Each nail gun on our pallet machine hangs from an air slide that moves it up and down. We need the link between slide and gun.

Datum is the middle of the slide's tool plate, on its downward face. The plate is 44 mm deep and 110 mm wide, with two M6 threads 70 mm apart across the machine. The gun's axis is 90 mm in front. Its flat mounting pad faces back at 40 mm in front of the datum and has two M8 threads on the centreline, 34 and 64 mm below it. A 6 mm thick pressing shoe is welded to the back of the link, 18 mm off centre.

The shoe meets the board with 145 N beside the gun's axis, and firing adds shocks. The gun weighs about 4 kg with its nails. 240 a year.

The two faces are at right angles, one under the tool plate and one behind the gun's pad. A single bent angle joins them without a weld between slide and gun. I use 6 mm S235, as thick as the shoe that is welded to it, laser-cut, bent once with a 6 mm inside radius and zinc plated after the shoe is welded on.

The level leg covers the tool plate's full 44 mm depth. At 100 mm wide it ends 15 mm outside the middle of each M6 hole. The upright leg reaches 82 mm down, 18 mm past the lower M8 hole.

At the M6 holes 145 N x 90 mm is 13 N m. With both holes taken out, the section has a modulus of 521 mm³, so the stress is 25 MPa. That leaves a wide margin for the shocks of firing, which I can't calculate and which a test must confirm.

The part in build123d (millimetres):

```python
"""Gun bracket. An angle under a tool plate, whose face is z = 0."""

import math
from build123d import *

CLEAR = {4: 4.5, 5: 5.5, 6: 6.6, 8: 9, 10: 11, 12: 13.5, 16: 17.5}  # ISO 273 medium
BRACKET_T = 6
BRACKET_W = 100
BRACKET_REACH = 40
BRACKET_DROP = 82
GUN_BOLTS = (34, 64)
TOOL_W = 44
TOOL_BOLTS = 70


def row(count, pitch, centre=0):
    return [centre + (i - (count - 1) / 2) * pitch for i in range(count)]


def folded(corners, thickness, width, plane):
    """A strip bent at right angles along the middle line through corners; the inside radius is one thickness."""
    points = [Vector(*c) for c in corners]
    normals = [(b - a).normalized().rotate(Axis.Z, 90) * thickness / 2 for a, b in zip(points, points[1:])]
    steps = [normals[0], *(a + b for a, b in zip(normals, normals[1:])), normals[-1]]
    with BuildSketch(plane) as sketch:
        Polygon(*[p + s for p, s in zip(points, steps)], *[p - s for p, s in zip(points, steps)][::-1], align=None)
        for point, a, b in zip(points[1:], normals, normals[1:]):
            inward = (a + b) * math.copysign(1, a.cross(b).Z)
            fillet(sketch.vertices().sort_by_distance(point + inward)[0], thickness)
            fillet(sketch.vertices().sort_by_distance(point - inward)[0], 2 * thickness)
    extrude(sketch.sketch, width / 2, both=True)


def drill(d, points=((0, 0),), plane=Plane.XY, depth=None):
    with Locations(plane), Locations(*points):
        Hole(d / 2, depth)


corner = BRACKET_REACH - BRACKET_T / 2
with BuildPart() as p:
    folded([(-TOOL_W / 2, -BRACKET_T / 2), (corner, -BRACKET_T / 2), (corner, -BRACKET_DROP)], BRACKET_T, BRACKET_W, Plane.XZ)
    drill(CLEAR[6], [(0, y) for y in row(2, TOOL_BOLTS)])
    drill(CLEAR[8], [(0, -z) for z in GUN_BOLTS], Plane.YZ)

result = p.part
```
